- Two of these join the cylinder block of a pipetting head to the motor plate above it, and guide the plate that moves the pistons.
- The faces to be joined are parallel and 126.6 mm apart. The pillars stand 128 mm apart with the motor's lead screw midway.
- Each runs through a sintered bronze bush, 10 mm bore and 22 mm long, which sweeps from 8 to 76 mm above the block.
- Axial load: a stalled drive pushes or pulls with about 940 N, so 470 N a pillar.
- Side load: the motor's 1.0 N m is held by the pair, 1,000 / 128 = 7.8 N each.
- The bushes slide at every pipetting step and must not bind. The room is at 15 to 32 °C.
- Needed: 300 a year.

A pillar here is both a tie and a guide rod, so straightness and surface matter more than strength.

I grind it centreless to 9.95 mm over its full length. That leaves 0.05 mm in the 10 mm bush, enough to slide freely, and a plain rod without shoulders suits this kind of grinding. Both ends are faced to 126.6 mm, because a difference between the two pillars would tilt the motor plate.

Each end has an M5 thread 14 mm deep, so screws through block and motor plate clamp the rod without anything standing out beside it. The weakest section is the ring around a thread, π/4 × (9.95² − 5²) = 58 mm². At 470 N it sees 8 MPa.

Stainless 303 turns and taps easily and needs no plating, which would change the ground size.

CAD program (CadQuery, mm):

```python
"""Pillar."""

import cadquery as cq

PLATE = 8
SPACER = 52
NUT_LENGTH = 17
BLOCK_Z = (36, 94)
PISTON_PLATE_Z = 104
PISTON_PLATE = 6
STROKE = 40
DRIVE_Z = PISTON_PLATE_Z + PISTON_PLATE
HEAD_NUT_Z = DRIVE_Z + PLATE + SPACER
HEAD_TOP_Z = HEAD_NUT_Z + STROKE + NUT_LENGTH + 1.6 - PLATE
PITCH = {3: 0.5, 4: 0.7, 5: 0.8, 6: 1, 8: 1.25}  # metric coarse


def tapped(body, face, size, depth):
    """Blind threads, drilled three pitches deeper."""
    return (
        body.faces(face)
        .workplane()
        .cboreHole(size - PITCH[size], size, depth, depth + 3 * PITCH[size])
    )


length = HEAD_TOP_Z - BLOCK_Z[1]
pillar = cq.Workplane("XY").circle(9.95 / 2).extrude(length)
pillar = tapped(pillar, ">Z", 5, 14)
pillar = tapped(pillar, "<Z", 5, 14)

result = pillar
```
